Two folding blades are joined to a drone's motor by this hub. The datum is the motor's flat top face, on the rotor's axis.

- Motor face: four M3 threads at (±9, ±12.5) mm, and a central pilot 16 mm in diameter and 2.5 mm high. Under each pivot, at (±30, 0) mm, a 6 mm hole with 5.5 mm of depth clears the end of the pivot's screw.
- Blades pivot 30 mm either side of the axis, along x. Their round eyes have a 15 mm radius and run on into straight flanks, 30 mm apart, that reach 16 mm outward from the pivot. Each stack with its washers is 12 mm high.
- Each pivot is a screw with a 6 mm shoulder, 20 mm long, and an M5 thread 9.5 mm long. A 4 mm strap above the blades holds its upper end, in a 6.03 mm H7 hole with a true position of 0.02 mm.
- Blades swing 100 degrees each way and must then stop. The strap must not squeeze them.
- At 4,800 rpm each blade pulls outward with 3.3 kN. Drive torque peaks at 6 N·m, and the proof load is 225 N upward.
- Any strap must fit any hub. 1,200 a year.

The blades' pull decides this piece. It must reach the hub through the screw's 6 mm shoulder, not its thread. Of the 20 mm shoulder, 12 passes the blade and 4 the strap, so 4 mm is left to stand in a close bore in the hub. Even if one seat took the whole 3.3 kN, the bearing pressure would be 3,300 / (6 × 4) = 138 MPa, which 7075 carries. Below the seat, 9 mm of M5 thread brings the arms to 13 mm thick. The screw's last 0.5 mm stands out below, in the motor face's hole.

A central block, 26.7 by 16 mm, rises 12 mm above the arms. It does two jobs: it sets the strap's height so that the blades stay free, and its corners stop them at 100 degrees.

A foot 6.5 mm thick spreads out to the four motor screws, and a recess fits over the pilot.

I mill it from solid. Both pivot bores are cut in one set-up, to H8 and a true position of 0.03 mm, and masked during anodising. That alone doesn't make every strap fit every hub. The hub's pitch can be out by 0.03 mm and the strap's by 0.02 mm, together 0.05 mm, but a 6.03 mm hole on a full 6 mm shoulder takes up only 0.03 mm. So I ask the strap's designer to open its holes to 6.05 mm H7, at the same true position of 0.02 mm. They then take up the whole 0.05 mm, and any strap fits any hub. The hub's own bores stay close, since they carry the blades' pull.

The part in CadQuery (millimetres):

```python
"""Propeller hub."""

import math
import cadquery as cq

CLEAR = {3: 3.4, 4: 4.5}  # clearance holes
PIN_D = 6
PILOT_D = 16
PILOT_H = 2.5
HUB_SCREW = (9, 12.5)  # propeller face: 4 x M3 on a 31 mm circle
HUB_T = 13
HUB_FOOT_T = 6.5
HUB_W = 18
PIVOT_R = 30
STOP_W = 16
PIN_SEAT = 4  # the blade pins' shoulders (6 h8) stand this deep in close bores (H8) of the hub
BLADE_ROOT_R = 15
BLADE_STACK = 12
BLADE_RANGE = 100
STOP_X = PIVOT_R - (BLADE_ROOT_R - STOP_W / 2 * math.cos(math.radians(BLADE_RANGE))) / math.sin(math.radians(BLADE_RANGE))


def four(x, y):
    return [(-x, -y), (x, -y), (x, y), (-x, y)]


def hub_bar(height):
    return cq.Workplane("XY").slot2D(2 * PIVOT_R + HUB_W, HUB_W).extrude(height)


def hub_foot():
    pad = (
        cq.Workplane("XY")
        .rect(2 * HUB_SCREW[0] + 8, 2 * HUB_SCREW[1] + 8)
        .extrude(HUB_FOOT_T)
        .edges("|Z")
        .fillet(4)
    )
    return (
        hub_bar(HUB_FOOT_T)
        .union(pad)
        .edges("|Z")
        .filter(lambda e: abs(abs(e.Center().y) - HUB_W / 2) < 0.01 and abs(e.Center().x) < PIVOT_R - 1)
        .fillet(3.4)
    )


HUB_BORE, HUB_RECESS = 12, PILOT_H + 0.5

# stops the blades and carries the strap
stop = cq.Workplane("XY").rect(2 * STOP_X, STOP_W).extrude(HUB_T + BLADE_STACK)

hub = (
    hub_foot()
    .union(hub_bar(HUB_T))
    .union(stop)
    .cut(cq.Workplane("XY").circle(HUB_BORE / 2).extrude(HUB_T + BLADE_STACK))
    .cut(cq.Workplane("XY").circle(PILOT_D / 2).extrude(HUB_RECESS))
    .cut(cq.Workplane("XY").pushPoints(four(*HUB_SCREW)).circle(CLEAR[3] / 2).extrude(HUB_FOOT_T))
    .copyWorkplane(cq.Workplane("XY", origin=(0, 0, HUB_T)))
    .pushPoints([(-PIVOT_R, 0), (PIVOT_R, 0)])
    .cboreHole(5, PIN_D, PIN_SEAT)
)

result = hub
```
